This housing holds the drive of a helium refrigerator. Origin: where the upright motor axis crosses the displacer rod's; x runs away from the cylinder, z up.

- Cylinder base at x −82: M6 threads at y ±37.5, z ±31.5; O-ring 80 × 2; 4 mm dowels at y ±49, z 0.
- Motor plate at z 47: 106 mm square, four M6 screws on a 90 mm square, O-ring 97 × 2, 4 mm dowels at x 8, y ±42.5. The crank hangs from it.
- Yoke, 46 × 64 × 12 mm, moving ±12.7 along x. Its rods run in bushes 14 × 25 and 12 × 12 mm, centred at x −60.7 and 43; the tail reaches x 70. A rod seal, 14 × 4 mm, a washer, 20 × 2 mm, and a circlip sit on the cylinder side of the front bush. Pads under the yoke reach z −7.8 and ride over the floor, which keeps it from rolling.
- Valve cartridges, 14 mm with a 17 mm collar from x −77 to −62, parallel to the rod: y 12, z 26.5 and y −12, z 17.5, fitted from the cylinder side and held by one M5 screw at y 0, z 22. Supply enters the first from above at x −67, through a foot with M4 screws at x −58, y 22.5 and x −76, y 1.5.
- Below: sight glass, 45 × 10 mm, in a clamp ring with six M4 screws on a 54 mm circle.
- M12 × 1.5 ports: three plugs, and a relief valve that must see the cylinder.

It must hold 24 bar, at which the relief valve opens, with a factor of 2 on yield. 600 a year, no casting dies.

Without casting dies the housing is milled from an aluminium billet and painted outside only.

The cavity is 74 mm square, which leaves the yoke 1.3 mm at each end of its stroke. Its 14 mm corners suit a stout cutter and keep the opening inside the motor plate's O-ring groove; square corners would cut into it.

The tail bush's 12 mm bore is smaller than the front one's 14 mm, so both can be bored in line from the neck. A boss at the tail gives the rod room. The valve wells open at the neck face too.

At 24 bar each motor-plate screw carries 2.4 × 8,200 / 4 = 4,920 N. With 12 mm of thread engaged that is about 44 MPa of shear. In the screw's own 20.1 mm² it is 245 MPa, so for the factor of 2 the screws must be class 80 stainless, which yields at 600 MPa; class 70 yields at 450.

Notches behind the neck leave 8 mm lugs and room for the bolt heads. A slanted 5 mm hole joins the neck face to the relief port, because closed valves can trap cold gas in the cylinder.

I haven't calculated the flat walls, so a proof-pressure test must confirm them.

The model, in FreeCAD:

```python
"""Crankcase."""

from math import cos, radians, sin
import FreeCAD as App
import Part
from FreeCAD import Vector

CLEAR = {3: 3.4, 4: 4.5, 5: 5.5, 6: 6.6}  # clearance holes by screw size
M4_TAP = (9, 11)
PLATE_TAP = (14, 17)
TAIL_TAP = 11
SIDE_TAP = 22
DOWEL_SEAT = 3.98
DOWEL_DEPTH = 9.5
NECK_DOWELS, PLATE_DOWELS = ([(x, y), (x, -y)] for x, y in ((0, 49), (8, 42.5)))  # off centre, the plate goes on one way only
BREAK = 0.5  # edge chamfer
NECK_RING = (80, 2)
MOTOR_RING = (97, 2)
GLASS_RING = (36, 2)
PORT_RING = (12, 1.5)
BASE_X = 351
PORT = 12
PORT_PITCH = 1.5
LAND_L = 4.2
MOTOR_X = 433
FRONT = BASE_X - MOTOR_X
CASE_W, CASE_NARROW, CASE_TOP, CASE_BOTTOM, STEP_FAR, STEP_NEAR, HEEL_X, HEEL_Z = 106, 89, 47, -27, 15, 3, -32, -44
NECK_D, BOSS_D, BOSS_END = 110, 25.4, 80
NECK_BOLT, NOTCH, NOTCH_R, LUG_T = (37.5, 31.5), (27.5, 23.5), 4.5, 8  # y, z
SIDE_PORT, SAFETY_PORT = (-28, 23), (-25, 26)  # x, z
SAFETY_D, SAFETY_TAP = 5, (11.3, 13.6)  # the helium relief valve sees the cylinder, where both poppets can trap cold gas
SAFETY_FROM, SAFETY_TO = Vector(FRONT - 3, 21, 7), Vector(SAFETY_PORT[0] - 3, 41.5, SAFETY_PORT[1])
SAFETY_SPOT = (8, 6)  # spot face square to the slanted passage: diameter, and its floor along the passage
STEP_R = 10.5
CAVITY, CAVITY_R, FLOOR = 74, 14, -8
WINDOW_D = 32
BEZEL_PCD = 54
GLASS_GAP = 0.2  # the glass's clamp ring bottoms on the crankcase, and the glass floats this far off it on its O-ring
GLASS_Z = CASE_BOTTOM - GLASS_GAP
PLATE_SCREWS = 90
SUPPLY_X = -67
FOOT_SCREWS = [(9, 10.5), (-9, -10.5)]
GUIDE, TAIL_GUIDE, GLAND_D, GLAND_WASHER = (14, 25), (12, 12), 20, 2
CIRCLIP_D = 21
CIRCLIP_GROOVE = (1.5, 2.6)
GLAND_DEPTH = CIRCLIP_GROOVE[1] + GLAND_WASHER
GUIDE_START = GLAND_DEPTH + LAND_L
GUIDE_DEPTH, TAIL_SEAT = GUIDE_START + GUIDE[1], CAVITY / 2 + TAIL_GUIDE[1] + 1
VALVE_Y = 12
INLET_Z = 26.5
EXHAUST_Z = 17.5
SEAT_X = -77
VALVE_D = 14
VALVE_COLLAR = 15
VALVE_WELL = 17
VALVE_PORT = 6
VALVE_MOUTH = 18
MOUTH_DEPTH = SEAT_X - FRONT + 0.5
RETAINER_RECESS = 16
RETAINER_TAP = (10.5, 13)
RETAINER_Z = (INLET_Z + EXHAUST_Z) / 2
VALVES = [(1, INLET_Z), (-1, EXHAUST_Z)]  # side, height
O, X, Y, Z = Vector(0, 0, 0), Vector(1, 0, 0), Vector(0, 1, 0), Vector(0, 0, 1)


def disc(d, z0, z1, at=O, axis=Z):
    """A cylinder from z0 to z1, measured from a point along a unit axis."""
    return Part.makeCylinder(d / 2, abs(z1 - z0), at + axis * min(z0, z1), axis)


def lead_in(d, z, at=O, axis=Z):
    return Part.makeCone(d / 2 + BREAK, d / 2, BREAK, at + axis * z, axis)


def block(x, y, z):
    (x0, x1), (y0, y1), (z0, z1) = sorted(x), sorted(y), sorted(z)
    return Part.makeBox(x1 - x0, y1 - y0, z1 - z0, Vector(x0, y0, z0))


def rounded(box, r, axis):
    """The box with its four edges along this axis rounded."""
    return box.makeFillet(r, [e for e in box.Edges if abs(e.tangentAt(e.FirstParameter).dot(axis)) > 0.99])


def gland(ring):
    """Inside, outside and depth of a face groove that squeezes this O-ring by a quarter."""
    d, cord = ring
    return d - 0.2 * cord, d + 2.6 * cord, 0.75 * cord


def recess(ring):
    """Diameter and depth of a plain recess for this O-ring."""
    d, cord = ring
    return d + 2 * cord + 1, cord - 0.35


def face_groove(ring, z, way=-1, axis=Z):
    inner, outer, depth = gland(ring)
    end = z + way * depth
    return disc(outer, z, end, O, axis).cut(disc(inner, z, end, O, axis))


def port(d, depth, at, out, ring=PORT_RING):
    """A hole under a face with an O-ring's recess at its mouth."""
    return [disc(d, -depth, 0, at, out), disc(recess(ring)[0], -recess(ring)[1], 0, at, out)]


def tapped(d, depths, at, out):
    """A blind thread under a face."""
    return [disc(d, -depths[0], 0, at, out), disc({4: 3.3, 5: 4.2, 6: 5}[d], -depths[1], 0, at, out)]


def circle_of(d, n, start=0):
    return [(d / 2 * cos(radians(start + 360 * k / n)), d / 2 * sin(radians(start + 360 * k / n))) for k in range(n)]


def corners(x, y):
    return [(x, y), (-x, y), (-x, -y), (x, -y)]


# point on the face, direction out of it
DOWELS = [*[(Vector(FRONT, y, 0), -X) for _, y in NECK_DOWELS], *[(Vector(x, y, CASE_TOP), Z) for x, y in PLATE_DOWELS]]
SIDE_PORTS = [(Vector(SIDE_PORT[0], -CASE_W / 2, SIDE_PORT[1]), -Y), (Vector(0, CASE_NARROW / 2, 0), Y),
              (Vector(SAFETY_PORT[0], CASE_W / 2, SAFETY_PORT[1]), Y)]

w, n = CASE_W / 2, CASE_NARROW / 2
body = block((-w, w), (-w, w), (CASE_BOTTOM, CASE_TOP))
for y, z in (w, STEP_FAR), (-n, STEP_NEAR):
    step = block((-w, 2 * CASE_W - w), (y - (w - n), y), (z - CASE_W, z))
    body = body.cut(rounded(step, STEP_R, Y))
heel = block((-w, HEEL_X), (-n, n), (HEEL_Z, 0))
neck = disc(NECK_D, FRONT, -w, O, X)
neck = neck.cut(block((FRONT - 1, -w + 1), (-NECK_D, NECK_D), (CASE_TOP, NECK_D)))
boss = disc(BOSS_D, w, BOSS_END, O, X)
body = body.multiFuse([heel, neck, boss]).removeSplitter()

cuts = []
for z in NOTCH[1], -NOTCH[1]:  # room for the neck bolts
    for side in (-1, 1):
        notch = block((FRONT + LUG_T, -w), (side * NOTCH[0], side * (NOTCH[0] + w)), (z, 3 * z))
        cuts.append(rounded(notch, NOTCH_R, Z))
cavity = block((-CAVITY / 2, CAVITY / 2), (-CAVITY / 2, CAVITY / 2), (FLOOR, CASE_TOP))
cuts.append(rounded(cavity, CAVITY_R, Z))
cuts.append(face_groove(MOTOR_RING, CASE_TOP))
for x, y in corners(PLATE_SCREWS / 2, PLATE_SCREWS / 2):
    cuts += tapped(6, PLATE_TAP, Vector(x, y, CASE_TOP), Z)
supply = Vector(SUPPLY_X, VALVE_Y, CASE_TOP)
cuts += port(VALVE_PORT, CASE_TOP - INLET_Z, supply, Z)
for x, y in FOOT_SCREWS:
    cuts += tapped(4, M4_TAP, supply + Vector(x, y, 0), Z)
cuts.append(disc(WINDOW_D, CASE_BOTTOM, FLOOR))
cuts.append(face_groove(GLASS_RING, GLASS_Z, 1))
for x, y in circle_of(BEZEL_PCD, 6, 30):
    cuts += tapped(4, M4_TAP, Vector(x, y, CASE_BOTTOM), -Z)

cuts += [
    face_groove(NECK_RING, FRONT, 1, X),
    disc(GUIDE[0], FRONT, FRONT + GUIDE_DEPTH, O, X),
    disc(GLAND_D, FRONT, FRONT + GLAND_DEPTH, O, X),
    disc(CIRCLIP_D, FRONT + CIRCLIP_GROOVE[0], FRONT + CIRCLIP_GROOVE[1], O, X),
    lead_in(GUIDE[0], FRONT + GLAND_DEPTH, O, X),
    disc(TAIL_GUIDE[0], FRONT, TAIL_SEAT, O, X),
    disc(PORT - PORT_PITCH, 0, BOSS_END, O, X),
]
cuts += port(PORT, TAIL_TAP, Vector(BOSS_END, 0, 0), X)
for side, z in VALVES:
    at = Vector(0, side * VALVE_Y, z)
    cuts += [
        disc(VALVE_D, FRONT, 0, at, X),
        disc(VALVE_WELL, FRONT, SEAT_X + VALVE_COLLAR, at, X),
        disc(VALVE_MOUTH, FRONT, FRONT + MOUTH_DEPTH, at, X),
        lead_in(VALVE_WELL, FRONT + MOUTH_DEPTH, at, X),
        lead_in(VALVE_D, SEAT_X + VALVE_COLLAR, at, X),
    ]
retainer = Vector(FRONT + MOUTH_DEPTH, 0, RETAINER_Z)
cuts.append(disc(RETAINER_RECESS, 0, MOUTH_DEPTH, retainer, -X))
cuts += tapped(5, RETAINER_TAP, retainer, -X)
for y, z in corners(*NECK_BOLT):
    cuts.append(disc(CLEAR[6], FRONT, FRONT + LUG_T, Vector(0, y, z), X))

for at, out in SIDE_PORTS[:2]:
    cuts += port(PORT, SIDE_TAP, at, out)
at, out = SIDE_PORTS[2]
cuts += port(PORT, SAFETY_TAP[0], at, out)
cuts.append(disc(PORT - PORT_PITCH, -SAFETY_TAP[1], 0, at, out))
passage = SAFETY_TO - SAFETY_FROM
along = Vector(passage).normalize()
cuts.append(disc(SAFETY_SPOT[0], 0, SAFETY_SPOT[1], SAFETY_FROM, along))
cuts.append(disc(SAFETY_D, 0, passage.Length, SAFETY_FROM, along))
for at, out in DOWELS:
    cuts.append(disc(DOWEL_SEAT, -DOWEL_DEPTH, 0, at, out))

for tool in cuts:
    body = body.cut(tool)

result = body.removeSplitter()
Part.show(result)
```
